Please design the shelf for the control electronics at the nose of a small driverless vehicle, 200 a year. It rests on two round cast towers with flat tops 160 mm across, centred 145 mm either side of the middle. Datum is the midpoint between them, x to the rear.

- Tower threads, M5: x −9, y ±90 and ±200.
- Laser scanner, 0.6 kg, 84 mm across: centre x −65, y 0, M5 at ±28 mm, screwed from below.
- Controller, 1.1 kg: centre (35, −127), fixings ±16 × ±108.
- Safety controller, 0.3 kg: centre (35, 56), ±16 × ±57.
- Circuit board: centre (31, 183), fixings ±28 × ±53, and two more at y ±18 from its centre.

The last three stand on M3 standoffs with a 4.2 mm body. A moving lift starts at x 86. It is dry inside, with vibration from floor joints.

About 2 kg of electronics on two towers needs only a folded sheet. It is 2 mm galvanised steel, laser-cut with every hole, so no drilling or painting follows.

The main strip is 490 mm wide and runs from x −19 to 72, which leaves 14 mm to the moving lift. A tongue 92 mm wide reaches forward to x −110 under the scanner, and the sheet is cut away beside it.

The rear edge is folded up to 18 mm. That one bend stiffens the strip where it spans the gap between the towers and carries the controllers.

Screw holes for the towers and scanner are 5.5 mm. The fourteen standoff holes are 4.2 mm, so the standoffs press in and the units can be screwed down from above.

The model, in CadQuery:

```python
"""Front tray. The origin is 415 mm behind the brief's datum, so the towers' centres are at x = -415; the sheet's underside, on the towers, is z = 0."""

import cadquery as cq

SIDES = (-1, 1)  # near, far
CORNERS = [(a, b) for a in SIDES for b in SIDES]
CLEAR = {3: 3.4, 4: 4.5, 5: 5.5, 6: 6.6, 8: 9, 10: 11}
CASTER_Y = 145
TRAY_SCREW = 55
SHEET, BEND_R, STANDOFF_D = 2, 2, 4.2
SCANNER_X = -480
SCANNER_SCREW = 28
FRONT_TRAY_X, FRONT_TRAY_Y, TRAY_NOSE, TRAY_LIP = (-434, -343), 245, (-525, 46), 18
CONTROLLER_AT = (-380, -127)
CONTROLLER_SCREWS = (16, 108)
SAFETY_AT = (-380, 56)
SAFETY_SCREWS = (16, 57)
BOARD_AT = (-384, 183)
BOARD_SCREW = (53, 28)
BOARD_PROP = 18
BATTERY_X = 424
BOARD_HOLES = [(a * BOARD_SCREW[0], b * BOARD_SCREW[1]) for a, b in CORNERS] + [(s * BOARD_PROP, 0) for s in SIDES]


def tray_screws(end):
    return [(end * BATTERY_X, s * CASTER_Y + w * TRAY_SCREW) for s, w in CORNERS]


def scanner_screws():
    return [(SCANNER_X + a * SCANNER_SCREW, b * SCANNER_SCREW) for a, b in CORNERS]


def controller_screws():
    return [(x + a * u, y + b * v) for (x, y), (u, v) in ((CONTROLLER_AT, CONTROLLER_SCREWS), (SAFETY_AT, SAFETY_SCREWS)) for a, b in CORNERS]


def board_screws():
    return [(BOARD_AT[0] - v, BOARD_AT[1] + u) for u, v in BOARD_HOLES]


(x0, x1), (nose, half) = FRONT_TRAY_X, TRAY_NOSE
bend = BEND_R + SHEET  # outside radius

nose_plate = (
    cq.Workplane("XY")
    .moveTo(nose, -half)
    .lineTo(x0 + 20, -half)
    .lineTo(x0 + 20, half)
    .lineTo(nose, half)
    .close()
    .extrude(SHEET)
    .edges("|Z and <X")
    .fillet(8)
)

tray = (
    cq.Workplane("XZ")
    .moveTo(x0, 0)
    .lineTo(x1 - bend, 0)
    .tangentArcPoint((x1, bend), relative=False)
    .lineTo(x1, TRAY_LIP)
    .lineTo(x1 - SHEET, TRAY_LIP)
    .lineTo(x1 - SHEET, bend)
    .tangentArcPoint((x1 - bend, SHEET), relative=False)
    .lineTo(x0, SHEET)
    .close()
    .extrude(FRONT_TRAY_Y, both=True)
    .union(nose_plate)
    .copyWorkplane(cq.Workplane("XY", origin=(0, 0, SHEET)))
    .pushPoints(tray_screws(-1) + scanner_screws())
    .hole(CLEAR[5])
    .pushPoints(controller_screws() + board_screws())
    .hole(STANDOFF_D)
)

result = tray
```
